- Closes the compartment over a model aeroplane's speed controller and lets its cooling air out. It comes off by hand when the motor is unplugged.
- Datum: centre of the recess floor in the foam top deck.
- Recess: 40.6 wide, 81.6 long, corners of radius 4. The deck's surface is about 4.1 above its floor.
- Opening in that floor: 35 wide, from 38 ahead of the centre to 40 behind it.
- A finger notch 15 wide reaches 4 under the front edge.
- Air enters the body through at most 400 mm² of inlets; the outlet must not throttle it.
- Suction in a dive: 2 N.
- Dry weather only. 20,000 a year.

This lid needs no fastener if it grips its own recess. Steam-moulded bead foam can do that: at 41 x 82 it is 0.2 oversize on every side and is squeezed in. Whether the grip outlasts many removals is to be tested. A 0.4 chamfer below leads it in, and 4.5 of thickness leaves its top about 0.4 proud of the deck.

Ten slanted vents, 13 x 4.5 each, open 585 mm², well above the inlets' 400. They stay within the opening below, so the ledge blocks none. Bars of about 7 remain between them and 4 along each side, enough for foam to fill. Blades in the mould form the vents, which widen by 3 degrees upward so that the cover releases.

CAD program (FreeCAD, mm):

```python
"""Rear cover."""

import math
import FreeCAD as App
import Part
from FreeCAD import Vector

COVER_L = 82
COVER_W = 41
COVER_T = 4.5
VENT_X, VENT_L, VENT_W, VENT_PITCH, VENT_COUNT, VENT_SLANT = 10, 13, 4.5, 13, 5, 30
VENT_TAPER = 3

slant = math.radians(VENT_SLANT)


def vent_profile(z, grow):
    """Slanted vent outline at height z, with every side moved out by grow."""
    x = VENT_L / 2 + grow
    skew = x * math.tan(slant)
    w = VENT_W / 2 + grow / math.cos(slant)
    points = [Vector(sx * x, sx * skew + sy * w, z) for sx, sy in ((-1, -1), (1, -1), (1, 1), (-1, 1))]
    return Part.makePolygon(points + points[:1])


cover = Part.makeBox(COVER_W, COVER_L, COVER_T, Vector(-COVER_W / 2, -COVER_L / 2, 0))
cover = cover.makeFillet(4, [e for e in cover.Edges if abs(e.CenterOfMass.z - COVER_T / 2) < 0.01])
cover = cover.makeChamfer(0.8, [e for e in cover.Edges if e.CenterOfMass.z > COVER_T - 0.01])
cover = cover.makeChamfer(0.4, [e for e in cover.Edges if e.CenterOfMass.z < 0.01])

# The vents widen towards the top
top_grow = COVER_T * math.tan(math.radians(VENT_TAPER))
right_vent = Part.makeLoft([vent_profile(0, 0), vent_profile(COVER_T, top_grow)], True, True)
left_vent = right_vent.mirror(Vector(0, 0, 0), Vector(1, 0, 0))

vents = []
for i in range(VENT_COUNT):
    y = -3 + (i - (VENT_COUNT - 1) / 2) * VENT_PITCH
    vents.append(right_vent.translated(Vector(VENT_X, y, 0)))
    vents.append(left_vent.translated(Vector(-VENT_X, y, 0)))

result = cover.cut(vents)
Part.show(result)
```
